Two of these upright strips frame the front of a cupboard door, so 20,000 are needed a year. Each is glued on the panel's face, 1 mm in from its edge, and meets cross pieces 36 wide and up to 18 high on the diagonal, in a frame 628 high outside. The door has no other handle: fingers must be able to pull it open here against a 20 N magnet. The same strip also serves on the hinge side, where knuckles 5.7 mm across turn on an axis 3.9 mm from its edge and 10 mm in front of the panel. When the door folds right back, the cabinet's face comes to 20 mm from the panel. Hands are often wet.

A fingertip needs something to hook behind, so I undercut the outer edge 8 deep and 14 high, straight from the panel's face. The lip over it is 4 mm thick. With 20 N spread over 40 mm of fingers, its root sees 20 x 8 / (40 x 4² / 6) = 1.5 MPa, which maple takes across the grain. On the hinge side the undercut gives the knuckles extra room, so one piece serves both edges.

The total height of 18 leaves 2 mm to the cabinet's face when the door is folded back. From the crown, 14 wide, a cove falls to a flat 6 mm thick and a bead runs down to 2 mm at the inner edge.

The section is constant along the grain, so a moulder runs it in long lengths and a saw cuts the 45 degree mitres. The edges that fingers touch are rounded. It is painted against wet hands.

The model, in FreeCAD:

```python
"""Long moulding."""

import math

import FreeCAD as App
import Part
from FreeCAD import Vector

DOOR_H = 630
MOULDING_W, MOULDING_T, MOULDING_EDGE = 36, 18, 2
CROWN_W, COVE_END, BEAD_AT, BEAD_T = 14, 25, 30, 6
SET_BACK = 1  # of the mouldings from the door's edge, so that they clear the fixed leaf
FRAME_H = DOOR_H - 2 * SET_BACK
PULL_DEPTH, PULL_H, PULL_R = 8, 14, 3  # undercut of the long mouldings: the finger pull, and room for the hinge's knuckles


def moulding_section():
    """From the door's edge inward: crown, cove, flat and bead."""
    cove_w, cove_h = COVE_END - CROWN_W, MOULDING_T - MOULDING_EDGE - BEAD_T
    cove_r = (cove_w**2 + cove_h**2) / (2 * cove_h)  # tangent to the flat
    cove_mid = Vector(
        0,
        COVE_END - cove_r * math.sqrt(0.5),
        BEAD_T + cove_r * (1 - math.sqrt(0.5)),
    )
    bead_w, bead_h = MOULDING_W - BEAD_AT, BEAD_T - MOULDING_EDGE
    bead_r = (bead_w**2 + bead_h**2) / (2 * bead_h)  # tangent to the flat
    half_angle = math.asin(bead_w / bead_r) / 2
    bead_mid = Vector(
        0,
        BEAD_AT + bead_r * math.sin(half_angle),
        BEAD_T - bead_r * (1 - math.cos(half_angle)),
    )
    flat_start = Vector(0, COVE_END, BEAD_T)
    flat_end = Vector(0, BEAD_AT, BEAD_T)
    bead_end = Vector(0, MOULDING_W, MOULDING_EDGE)
    cove_start = Vector(0, CROWN_W, MOULDING_T - MOULDING_EDGE)
    outline = Part.makePolygon(
        [
            bead_end,
            Vector(0, MOULDING_W, 0),
            Vector(0, PULL_DEPTH, 0),
            Vector(0, PULL_DEPTH, PULL_H),
            Vector(0, 0, PULL_H),
            Vector(0, 0, MOULDING_T),
            Vector(0, CROWN_W, MOULDING_T),
            cove_start,
        ]
    )
    return Part.Face(
        Part.Wire(
            [
                Part.LineSegment(flat_start, flat_end).toShape(),
                Part.Arc(flat_end, bead_mid, bead_end).toShape(),
                outline,
                Part.Arc(cove_start, cove_mid, flat_start).toShape(),
            ]
        )
    )


def fillet_at(shape, point, radius):
    """Fillet the edge whose middle is nearest to the point."""
    edge = min(shape.Edges, key=lambda e: e.CenterOfMass.distanceToPoint(point))
    return shape.makeFillet(radius, [edge])


length = FRAME_H

moulding = (
    moulding_section()
    .translated(Vector(-length / 2, 0, 0))
    .extrude(Vector(length, 0, 0))
)
moulding = fillet_at(moulding, Vector(0, 0, MOULDING_T), MOULDING_EDGE)
moulding = fillet_at(moulding, Vector(0, PULL_DEPTH, PULL_H), PULL_R)
moulding = fillet_at(moulding, Vector(0, 0, PULL_H), MOULDING_EDGE / 2)

# mitres
corners = [
    Vector(-length / 2 - MOULDING_W, -MOULDING_W, -2 * MOULDING_T),
    Vector(length / 2 + MOULDING_W, -MOULDING_W, -2 * MOULDING_T),
    Vector(length / 2 - 2 * MOULDING_W, 2 * MOULDING_W, -2 * MOULDING_T),
    Vector(-length / 2 + 2 * MOULDING_W, 2 * MOULDING_W, -2 * MOULDING_T),
]
mitred = Part.Face(Part.makePolygon(corners + corners[:1])).extrude(
    Vector(0, 0, 4 * MOULDING_T)
)

result = moulding.common(mitred)
Part.show(result)
```
